A servo motor's power cores enter its housing under a small screwed box. The joint between box and housing must keep out dust and coolant splash, IP65.

- Housing side: raised flat land, 19.8 x 24.8 mm with R1 corners.
- Box side: the sealing face surrounds an opening of 17.2 x 22.2 mm, R1, on the same centre. Two round bosses 7 mm across, at 7.8 mm either side of the centre on the short axis, reach into that opening and belong to the sealing face.
- Two M2.5 screws pass through the bosses' centres.
- The box lands on a hard stop, which leaves a nominal 1.4 mm between the two faces. The tolerances of this gap and of the gasket's thickness together shift the squeeze by 0.22 mm at most, either way.
- The opening must stay free for the cores.
- Oil mist; housing at about 100 °C. 20,000 a year.

With a hard stop, the gap and the gasket's thickness set the squeeze, not the pull of the screws. At 1.8 mm it is pressed by 0.4 mm in the nominal 1.4 mm gap, or 22 %. At the ends of the tolerance that becomes 0.18 and 0.62 mm, so it is always squeezed and never crushed by the screws.

Nitrile rubber suits the oil, though 100 °C is near its upper end for long service.

The outline follows the housing's land, and the inside follows the box's opening with its two bosses. That leaves a frame 1.3 mm wide, which widens round each screw. The 2.9 mm screw holes lie close to the edge, with only 0.65 mm of rubber outside them. Such a web is too narrow for a steel-rule die, so the gasket is pressed in a shut mould.

CAD program (OpenSCAD, mm):

```openscad
// Box gasket.

$fn = 96;

PLINTH_GAP = 1.1;
BOX_L = 27;
BOX_W = 22;
BOX_WALL = 2.4;
BOX_SCREW_X = 7.8;
BOX_BOSS_D = 7;
GASKET_T = 1.8;
SCREW_CLEARANCE_D = 2.9;
PLINTH = [BOX_W - 2 * PLINTH_GAP, BOX_L - 2 * PLINTH_GAP, 1];
BOX_SCREWS = [[BOX_SCREW_X, 0], [-BOX_SCREW_X, 0]];

module rounded_rectangle(w, l, r) {
    offset(r = r)
        square([w - 2 * r, l - 2 * r], center = true);
}

module box_opening() {
    difference() {
        rounded_rectangle(BOX_W - 2 * BOX_WALL, BOX_L - 2 * BOX_WALL, 1);
        for (p = BOX_SCREWS)
            translate(p) circle(d = BOX_BOSS_D);
    }
}

module gasket() {
    linear_extrude(height = GASKET_T)
        difference() {
            rounded_rectangle(PLINTH[0], PLINTH[1], PLINTH[2]);
            box_opening();
            for (p = BOX_SCREWS)
                translate(p) circle(d = SCREW_CLEARANCE_D);
        }
}

gasket();
```
